A small limit switch has to sit beside a wheelchair's castor and sense when the castor turns. Its holder is wanted, four a year, for a left and a right castor.

Datum: the castor's swivel axis and its flat top face; outboard and rearward are positive.
- The holder lies on the castor's top face, under a stainless post end of 25.4 mm diameter. The castor's M12 stem passes through it.
- The post end leaves 3 mm of height.
- The switch takes two M3 screws from above, at (38.2, 19.1) and (27.9, -3.1).
- A ring that turns with the castor passes 1.2 mm below the top face. Screw heads on it sweep inward to a radius of 49 mm, and stand 1 mm above the top face. One more screw trips the switch: its head sweeps inward to 48.2 mm, from 4 to 9 mm above the top face.
- Up to 900 N passes from castor to post.
- The switch must not shift when the castor is changed.

The holder does two jobs: it is a washer in the castor's load path and an arm for the switch. A flat 3 mm plate does both. Under the post it is a disc of 27.4 mm with a 12.4 mm hole, so 900 N presses with only about 2 MPa. The disc stands 1 mm out from the post all round, which leaves a ledge for the weld. Welded on, it keeps the switch's place when the castor comes off. That calls for 304 stainless, like the post.

The arm tapers out to two round pads of 4 mm radius. Its farthest point is 46.7 mm from the axis, more than 2 mm inside the low screw heads. The head that trips the switch comes 1.6 mm from that radius, and passes 1 mm above the plate.

Three millimetres hold six turns of M3, so the screws need no nuts, which would have no room above the ring. The threads go right through, so the same laser-cut piece is turned over for the other side.

The part in FreeCAD (millimetres):

```python
"""Switch plate. Welded under the post's end."""

import FreeCAD as App
import Part
from FreeCAD import Vector

TUBE_D = 25.4
TAPPED_T = 3
STEM = 12
SWITCH_AT = (33, 8)  # outboard of the post, and behind it
SWITCH_HOLES = ((-11.1, 5.15), (11.1, -5.15))
SWITCH_SCREWS = [(SWITCH_AT[0] + y, SWITCH_AT[1] - x) for x, y in SWITCH_HOLES]

plate = Part.makeCylinder(TUBE_D / 2 + 1, TAPPED_T)
bosses = []
for x, y in SWITCH_SCREWS:
    boss = Part.makeCylinder(4, TAPPED_T, Vector(x, y, 0))
    # turn the seam to the inside of the plate
    boss.rotate(Vector(x, y, 0), Vector(0, 0, 1), 180)
    bosses.append(boss)
(x0, y0), (x1, y1) = SWITCH_SCREWS
points = [(0, -8), (x1, y1 - 3), (x0 + 2, y0 - 2), (x0 - 1, y0 + 2), (0, 10)]
outline = Part.makePolygon([Vector(x, y, 0) for x, y in points + points[:1]])
web = Part.Face(outline).extrude(Vector(0, 0, TAPPED_T))
plate = plate.multiFuse([web] + bosses).removeSplitter()

holes = [Part.makeCylinder(STEM / 2 + 0.2, TAPPED_T)]
holes += [Part.makeCylinder(3 / 2, TAPPED_T, Vector(x, y, 0)) for x, y in SWITCH_SCREWS]
for hole in holes:
    plate = plate.cut(hole)

result = plate
Part.show(result)
```
